The middle of a micro servo's case carries the drive. Origin: case centre, z along the output; rims at z -3.5 and -13.2; plan 21 × 11 mm.

From below:
- motor at x -5.1: 8 mm round, 6 across flats in x, front at z -4 with its edge rounded 0.4, nose 2.4 × 0.8;
- potentiometer at x 5: 7.5 across, 3 high, front at z -4, nose 2.6 × 0.8, key 1.2 wide standing out 0.5 toward +x;
- board, upper face at z -12.05;
- flat lead, 3.15 × 1.05, leaving at +x under the board;
- bottom cover on the lower rim, with the lower 0.5 mm of the lead's notch; case and cover pinch the lead.

From above:
- 1 mm gear pin at x -0.2, foot at z -5.55;
- first gear on it, underside z -2.75;
- second gear at x 5, underside z -1.85, which takes any push on the output;
- top case, inside 18.9 × 8.9 with corner posts of 1.4 mm radius.

Four 1.2 mm screws pass at (±9.05, ±4.05). Motor torque is 1 mN m. 20,000 a year.

Gear centres depend on three seats: motor nose, pin and potentiometer nose. I put all three in one deck of an ABS moulding, formed by the same half of the mould, so they cannot shift against each other.

The seats are 0.03 mm under the noses and 0.01 under the pin, for a press fit. Behind the noses, pockets 2.4 mm deep leave the bodies 0.12 mm free, while the motor's flats and the potentiometer's key have only 0.04, which stops them turning. The pin stands 2.75 mm deep, in the web between the pockets.

The deck is 1.05 mm thick and rises 0.55 above the rim, where it locates the top case with 0.05 mm of play. A pad on three ribs stands under the second gear's hub, so a push on the output goes into the deck and past the potentiometer.

Four ledges carry the board, and a 3.5 mm notch lets the lead out.

The part in build123d (millimetres):

```python
"""Middle case."""

from math import cos, radians, sin, tan
from build123d import *

CASE_L, CASE_W, CASE_R = 21, 11, 0.5
WALL = ROOF = 1.05
DRAFT = 0.6
INSIDE_R = 0.3
UPPER_SEAM, LOWER_SEAM = -3.5, -13.2
DECK_TOP, DECK_UNDER = -2.95, -4
PILOT_PLAY, LEAD_IN = 0.05, 0.2
SCREW_INSET = 1.45
SCREW_X, SCREW_Y = CASE_L / 2 - SCREW_INSET, CASE_W / 2 - SCREW_INSET
CORNERS = [(sx * SCREW_X, sy * SCREW_Y) for sx in (-1, 1) for sy in (-1, 1)]
SMALL_CLEAR = 1.3
TOP_POST_R = 1.4
POST_R = 1.65
MOTOR_X, PIN_X, OUTPUT_X = -5.1, -0.2, 5
GEAR_Z = [-2.75, -1.85, -0.55, 1.65]  # undersides of the first, second, third and output gear
END_PLAY = 0.05
PIN_PRESS, NOSE_PRESS = 0.01, 0.03  # in the deck
SEAT_PLAY, KEY_PLAY = 0.12, 0.04  # the bodies behind the noses are free, and keyed
PIN_D = 1
PIN_Z = -5.55
THRUST_D = 2.2
PAD_D, PAD_ANGLE, DECK_RIB_W, DECK_RIB_H, DECK_RIB_L = 4.2, 120, 0.8, 0.9, 4.2
MOTOR_D = 8
MOTOR_FLATS = 6
MOTOR_NOSE_D = 2.4
POT_D = 7.5
POT_NOSE_D = 2.6
POT_COLLAR_D = 1.5
POT_KEY_W, POT_KEY_OUT = 1.2, 0.5
POCKET_Z = -6.4
WEB_CORE_D, WEB_CORE_Y = 2.2, 3  # core holes in the web between the two pockets
BOARD_T = 0.8
BOARD_Z = -12.05
BOARD_FACE = BOARD_Z - BOARD_T
LEDGE_L, LEDGE_W = 0.9, 0.6
CORE_D = 1.05
NOTCH_W = 3 * CORE_D + 0.35
UP = (Align.CENTER, Align.CENTER, Align.MIN)
DOWN = (Align.CENTER, Align.CENTER, Align.MAX)


def level(z):
    return Plane.XY.offset(z)


def polar(radius, angle):
    return radius * cos(angle), radius * sin(angle)


def rim(shape, z):
    """The edges that lie flat at height z."""
    return shape.edges().filter_by(lambda e: abs(e.bounding_box().min.Z - z) + abs(e.bounding_box().max.Z - z) < 1e-3)


def room_outline(post_r, inset=0):
    """The case's inside, seen along z: a rectangle less the four corner posts."""
    reach = 2 * CASE_W
    with BuildSketch(mode=Mode.PRIVATE) as outline:
        Rectangle(CASE_L - 2 * (WALL + inset), CASE_W - 2 * (WALL + inset))
        for x, y in CORNERS:
            with Locations((x + reach / 4 * x / SCREW_X, y + reach / 4 * y / SCREW_Y)):
                side = reach / 2 + 2 * (post_r + inset)
                RectangleRounded(side, side, post_r + inset, mode=Mode.SUBTRACT)
    return outline.sketch


def sector(inner, outer, start, end):
    a, b, middle = radians(start), radians(end), radians(start + end) / 2
    return Face(Wire([Edge.make_line(polar(inner, a), polar(outer, a)),
                      Edge.make_three_point_arc(polar(outer, a), polar(outer, middle), polar(outer, b)),
                      Edge.make_line(polar(outer, b), polar(inner, b)),
                      Edge.make_three_point_arc(polar(inner, b), polar(inner, middle), polar(inner, a))]))


def pot_outline(play=0, key_play=0):
    with BuildSketch(mode=Mode.PRIVATE) as outline:
        Circle((POT_D + play) / 2)
        Rectangle((POT_D + play) / 2 + POT_KEY_OUT, POT_KEY_W + key_play, align=(Align.MIN, Align.CENTER))
    return outline.sketch


def motor_outline(play=0, key_play=0):
    with BuildSketch(mode=Mode.PRIVATE) as outline:
        Circle((MOTOR_D + play) / 2)
        Rectangle(MOTOR_FLATS + key_play, 2 * MOTOR_D, mode=Mode.INTERSECT)
    return outline.sketch


def middle_case_room():
    """The room under the deck: board ledges, keyed pockets for motor and potentiometer, screw holes and the lead's notch."""
    with BuildPart(mode=Mode.PRIVATE) as room:
        extrude(level(LOWER_SEAM) * room_outline(POST_R), POCKET_Z - LOWER_SEAM, dir=(0, 0, 1), taper=DRAFT)
        with BuildSketch(level(POCKET_Z)):
            with GridLocations(2 * (SCREW_X - POST_R), CASE_W - 2 * WALL, 2, 2):
                Rectangle(2 * LEDGE_L, 2 * LEDGE_W)
        extrude(amount=BOARD_Z - POCKET_Z, taper=DRAFT, mode=Mode.SUBTRACT)
        # The motor's way in, past two of the posts
        extrude(Pos(MOTOR_X, 0, POCKET_Z) * motor_outline(SEAT_PLAY + LEAD_IN, KEY_PLAY + LEAD_IN), POCKET_Z - LOWER_SEAM, dir=(0, 0, -1), taper=-DRAFT)
        with BuildSketch(level(POCKET_Z)):
            with Locations((MOTOR_X, 0)):
                add(motor_outline(SEAT_PLAY, KEY_PLAY))
            with GridLocations(0, 2 * WEB_CORE_Y, 1, 2):
                Circle(WEB_CORE_D / 2)
        extrude(amount=DECK_UNDER - POCKET_Z)
        fillet(rim(room.part, DECK_UNDER), INSIDE_R)
        extrude(Pos(OUTPUT_X, 0, POCKET_Z) * pot_outline(SEAT_PLAY, KEY_PLAY), DECK_UNDER - POCKET_Z, dir=(0, 0, 1))
        # Lead-ins of both pockets and both seats
        extrude(Pos(MOTOR_X, 0, POCKET_Z) * motor_outline(SEAT_PLAY + LEAD_IN, KEY_PLAY + LEAD_IN), 2 * LEAD_IN, dir=(0, 0, 1), taper=30)
        extrude(Pos(OUTPUT_X, 0, POCKET_Z) * pot_outline(SEAT_PLAY + LEAD_IN, KEY_PLAY + LEAD_IN), 2 * LEAD_IN, dir=(0, 0, 1), taper=30)
        for x, d in ((MOTOR_X, MOTOR_NOSE_D), (OUTPUT_X, POT_NOSE_D)):
            with Locations((x, 0, DECK_UNDER)):
                Cone((d + LEAD_IN) / 2, (d - LEAD_IN) / 2, LEAD_IN, align=UP)
        with Locations(level(LOWER_SEAM)), Locations(*CORNERS):
            length = UPPER_SEAM - LOWER_SEAM
            Cone(SMALL_CLEAR / 2 + length * tan(radians(DRAFT)), SMALL_CLEAR / 2, length, align=UP)
        with Locations((CASE_L / 2 - WALL / 2, 0, LOWER_SEAM)):
            Box(2 * WALL, NOTCH_W, BOARD_FACE - LOWER_SEAM, align=UP)
    return room.part


with BuildPart() as case:
    with BuildSketch(level(LOWER_SEAM)):
        RectangleRounded(CASE_L, CASE_W, CASE_R)
    extrude(amount=UPPER_SEAM - LOWER_SEAM, taper=DRAFT)
    # The raised deck pilots the top case
    extrude(level(UPPER_SEAM) * room_outline(TOP_POST_R, PILOT_PLAY), DECK_TOP - UPPER_SEAM, dir=(0, 0, 1))
    chamfer(rim(case.part, DECK_TOP), LEAD_IN)
    # Thrust face and seat of the gear pin
    with Locations((PIN_X, 0, DECK_TOP)):
        Cylinder(THRUST_D / 2, GEAR_Z[0] - END_PLAY - DECK_TOP, align=UP)
    with Locations((PIN_X, 0, PIN_Z)):
        Cylinder((PIN_D - PIN_PRESS) / 2, -PIN_Z, align=UP, mode=Mode.SUBTRACT)
    with Locations((PIN_X, 0, GEAR_Z[0] - END_PLAY)):
        Cone((PIN_D - PIN_PRESS) / 2, (PIN_D + LEAD_IN) / 2, LEAD_IN, align=DOWN, mode=Mode.SUBTRACT)
    # Thrust pad under the second gear, open toward the first; its ribs lead the load to the walls
    pad = Pos(OUTPUT_X, 0, DECK_TOP) * sector(POT_COLLAR_D / 2, PAD_D / 2, -PAD_ANGLE, PAD_ANGLE)
    extrude(pad, GEAR_Z[1] - END_PLAY - DECK_TOP, dir=(0, 0, 1))
    with Locations((OUTPUT_X, 0, DECK_TOP)), PolarLocations(POT_NOSE_D / 2, 3, -90, 270):
        Box(DECK_RIB_L - POT_NOSE_D / 2, DECK_RIB_W, DECK_RIB_H, align=(Align.MIN, Align.CENTER, Align.MIN))
    # Seats of the motor's and the potentiometer's nose
    for x, d in ((MOTOR_X, MOTOR_NOSE_D), (OUTPUT_X, POT_NOSE_D)):
        with Locations((x, 0, DECK_UNDER)):
            Cylinder((d - NOSE_PRESS) / 2, -DECK_UNDER, align=UP, mode=Mode.SUBTRACT)
    add(middle_case_room(), mode=Mode.SUBTRACT)

result = case.part
```
